Eight coils of a small stepper cross the rear end of its stator over this part, and their wire ends are tied off on it. Heights run outward from the stack's end face; angles start at a pole.

- Stack: bore 21 mm; eight poles, necks 3 wide; slots between radii 11.6 and 15.9, coated 0.13.
- Coils: 0.3 mm wire, 1.24 deep, 3.1 long radially. Needle throats 1.4 wide.
- Sixteen pins, 0.6 mm, from -1.0 to 2.6: two per pole at 9.05 along it, 1.1 to either side.
- Ring board, 21.7 outside, rests at 1.6.
- Rotor starts at -2.1.
- End cap: 33.6 mm bore; 14 mm bearing hub, reaching down to -1.0; screw bosses, 4.4 mm, at radius 13.5, 22.5° and 202.5°, reaching down to 1.0, whose screws run on through the slots in 2.3 mm sleeves; 3 mm lug at 112.5° from radius 15.9, reaching down to 0.3.
- The board's tongue, 5.5 wide, and the leads leave at 292.5°.
- 110 °C, plus soldering heat on the pins.
- 100,000 a year.

Soldering heat on sixteen closely spaced pins decides the material: glass-filled PPS, moulded round the pins so that each is gripped and placed by the tool.

The pins stand inside the ring of coils, over the stator's bore. Each pair has a boss that dips 1.4 mm into the bore and stops 0.7 short of the rotor. It leaves 0.8 of plastic round each pin. A web and a rib tie it to the coil's inner flange. The rib is 1.6 high, so the eight ribs together carry the board.

A 0.8 mm slit in each inner flange lets the coil's start pass from its pin. The end plate is 0.8 thick, with edges rounded to 0.55 under the wire, and flanges 2 mm high hold the winding at both ends.

Lips 1.5 mm deep seat the part in the slots. At 292.5° a 5.8 mm opening interrupts flange, plate and lip for the tongue and leads. The flange is also cut away over the screw bosses, and notched, together with the plate, 3.4 wide for the lug.

CAD program (CadQuery, mm):

```python
"""Rear insulator: the front one's shape, open where the leads pass, with a boss for the pins and a slit for the wire's start at each pole."""

import math
import cadquery as cq

CAP_H = 5.2
REAR_REGISTER = 1
TIE_PITCH = 27
KEY_W = 3  # the lug that clocks a cap in a notch of the insulator
POLES = 8
POLE_HALF = 180 / POLES
NECK_W = 3
SHOE_BACK = 11.6  # from the axis, along a slot
YOKE_FLAT = 15.8  # from the axis, along a pole
SLOT_BOTTOM = 15.9  # from the axis, along a slot
THROAT_W = 1.4  # the winding needle passes here
SLOT_COAT = 0.13
SLOT_PLAY = 0.1  # between this coat and the insulators' lips, or the wire
PLATE_T = 0.8
PLATE_D = 33.2
PLATE_FLAT = 16.45  # from the axis, along a pole
PLATE_BORE = 21.2
PLATE_EDGE_R = 0.55  # under a coil
LIP_W, LIP_T, LIP_H = 5.5, 0.85, 1.5  # seats the insulator in each slot
FLANGE_H = 2
GAP_W = 5.8  # in the outer flange, for the screw bosses and for the leads
NOTCH_W = KEY_W + 0.4
INNER_FLANGE_W, INNER_FLANGE_T = 4.4, 0.8
SLIT_W = 0.8  # the coil's start passes here
RIB_T, RIB_H = 0.8, 1.6  # carries the board
TERMINAL_D = 0.6
TERMINAL_L = 3.6
TERMINAL_POINT = 0.15
TERMINAL_R = 9.05  # from the axis, along a pole
TERMINAL_PITCH = 2.2
TERMINAL_PROUD = 0.4  # beyond the board; its solder, which isn't drawn, stays within 0.6
TERMINAL_BOSS_W = 2.2
TERMINAL_BOSS_TOP = 0.15
TERMINAL_BOSS_DEPTH = 1.4  # into the bore, short of the rotor
TERMINAL_ROOM = 0.7  # from a pin's axis, for the wire on it
BOARD_T = 0.6
STACK_Z = CAP_H - REAR_REGISTER
BOARD_Z = STACK_Z - RIB_H - BOARD_T
TERMINAL_Z = BOARD_Z - TERMINAL_PROUD
TERMINAL_FOOT = STACK_Z - TERMINAL_Z - TERMINAL_L  # in the insulator's own axes
INSET = SLOT_COAT + SLOT_PLAY
WINDOW_W = NECK_W + 2 * INSET
WINDOW_OUT = YOKE_FLAT - INSET
WINDOW_IN = (SHOE_BACK + INSET - WINDOW_W / 2 * math.sin(math.radians(POLE_HALF))) / math.cos(math.radians(POLE_HALF))
POLE_ANGLES = [POLE_HALF + k * 360 / POLES for k in range(POLES)]
TIE_SPOTS = [(-TIE_PITCH / 2, 0), (TIE_PITCH / 2, 0)]


def turned(x, y, degrees):
    """The point (x, y), turned about the origin."""
    a = math.radians(degrees)
    return x * math.cos(a) - y * math.sin(a), x * math.sin(a) + y * math.cos(a)


def all_round(part, start=0):
    """Copies of the part about the axis, one per pole, the first turned by start."""
    return cq.Workplane().polarArray(0, start, 360, POLES).eachpoint(lambda loc: part.val().moved(loc))


def slot_corners(inset=0):
    """The winding slot that lies on +x, drawn in by inset: shoe backs, necks, yoke flats and bottom."""
    sin, cos = math.sin(math.radians(POLE_HALF)), math.cos(math.radians(POLE_HALF))
    side, flat = NECK_W / 2 + inset, YOKE_FLAT - inset
    along_pole = [((SHOE_BACK + inset - side * sin) / cos, side), (flat, side), (flat, (SLOT_BOTTOM - inset - flat * cos) / sin)]
    lower = [turned(u, v, -POLE_HALF) for u, v in along_pole]
    return lower + [(x, -y) for x, y in reversed(lower)]


def plate_blank(height):
    corner_r = PLATE_FLAT / math.cos(math.radians(POLE_HALF))
    octagon = cq.Workplane().polyline([turned(corner_r, 0, a) for a in POLE_ANGLES]).close().extrude(height)
    return cq.Workplane().circle(PLATE_D / 2).extrude(height).intersect(octagon)


def make_front_insulator():
    """Origin in the stack's end face, with a pole on +x."""
    # End plate
    plate = plate_blank(PLATE_T).cut(cq.Workplane().circle(PLATE_BORE / 2).extrude(PLATE_T))
    # Flanges at both ends of each coil
    inside = [turned(x, y, a) for a in POLE_ANGLES for x, y in slot_corners(INSET)[2:4]]
    outer_flange = plate_blank(FLANGE_H).cut(cq.Workplane().polyline(inside).close().extrude(FLANGE_H))
    inner_flanges = (
        cq.Workplane()
        .polarArray(WINDOW_IN - INNER_FLANGE_T / 2, 0, 360, POLES)
        .rect(INNER_FLANGE_T, INNER_FLANGE_W)
        .extrude(FLANGE_H)
    )
    body = plate.union(outer_flange).union(inner_flanges)
    # Windows and throats
    window = cq.Workplane().polyline(slot_corners(INSET)).close().extrude(FLANGE_H)
    throats = cq.Workplane().polarArray(SHOE_BACK, POLE_HALF, 360, POLES).rect(3, THROAT_W).extrude(FLANGE_H)
    body = body.cut(all_round(window, POLE_HALF)).cut(throats)
    # Round edges under each coil
    bridge = cq.Workplane(origin=(WINDOW_IN, 0, 0)).box(
        WINDOW_OUT - WINDOW_IN, WINDOW_W, PLATE_T, centered=(False, True, False)
    )
    corners = bridge.cut(bridge.edges("|X and >Z").fillet(PLATE_EDGE_R))
    body = body.cut(all_round(corners))
    # Notches for the caps' keys
    notches = (
        cq.Workplane()
        .polarArray(PLATE_D / 2, POLE_HALF + 90, 360, len(TIE_SPOTS))
        .rect(NOTCH_W, NOTCH_W)
        .extrude(FLANGE_H)
    )
    body = body.cut(notches)
    # Lips that enter the slots, and bridge the notches
    lips = (
        cq.Workplane(origin=(0, 0, -LIP_H))
        .polarArray(SLOT_BOTTOM - INSET - LIP_T / 2, POLE_HALF, 360, POLES)
        .rect(LIP_T, LIP_W)
        .extrude(LIP_H + FLANGE_H)
    )
    body = body.union(lips)
    # Gaps for the screw bosses
    gaps = (
        cq.Workplane(origin=(0, 0, PLATE_T))
        .polarArray(PLATE_D / 2, POLE_HALF, 360, len(TIE_SPOTS))
        .rect(GAP_W, GAP_W)
        .extrude(FLANGE_H)
    )
    return body.cut(gaps)


def terminal_boss():
    """Takes the two pins of the pole on +x. A web and a rib tie it to the inner flange, and the board lies on the rib."""
    reach, outward = WINDOW_IN - INNER_FLANGE_T - TERMINAL_R, (False, True, False)
    boss = (
        cq.Workplane(origin=(TERMINAL_R, 0, -TERMINAL_BOSS_DEPTH))
        .slot2D(TERMINAL_PITCH + TERMINAL_BOSS_W, TERMINAL_BOSS_W, 90)
        .extrude(TERMINAL_BOSS_TOP + TERMINAL_BOSS_DEPTH)
    )
    web = cq.Workplane(origin=(TERMINAL_R + TERMINAL_ROOM, 0, 0)).box(
        reach - TERMINAL_ROOM, INNER_FLANGE_W, PLATE_T, centered=outward
    )
    rib = cq.Workplane(origin=(TERMINAL_R, 0, 0)).box(reach, RIB_T, RIB_H, centered=outward)
    boss = boss.union(web).union(rib)
    for x, y in terminal_spots(0):
        boss = boss.cut(make_terminal_pin().translate((x, y, TERMINAL_FOOT)))
    return boss


def terminal_spots(pole):
    """Where the two pins of the coil on that pole stand: the finish's, then the start's, on the side of the slit."""
    return [turned(TERMINAL_R, side * TERMINAL_PITCH / 2, pole) for side in (-1, 1)]


def make_terminal_pin():
    return cq.Workplane().circle(TERMINAL_D / 2).extrude(TERMINAL_L).edges("%CIRCLE").chamfer(TERMINAL_POINT)


lead_gap = (
    cq.Workplane()
    .polarArray(PLATE_D / 2, POLE_HALF - 90, 360, 1)
    .rect(GAP_W, GAP_W)
    .extrude(FLANGE_H, both=True)
)
slit = (
    cq.Workplane(origin=(0, 0, PLATE_T))
    .center(WINDOW_IN - INNER_FLANGE_T / 2, (RIB_T + SLIT_W) / 2)
    .rect(INNER_FLANGE_T, SLIT_W)
    .extrude(FLANGE_H)
)

result = make_front_insulator().cut(lead_gap).cut(all_round(slit)).union(all_round(terminal_boss()))
```
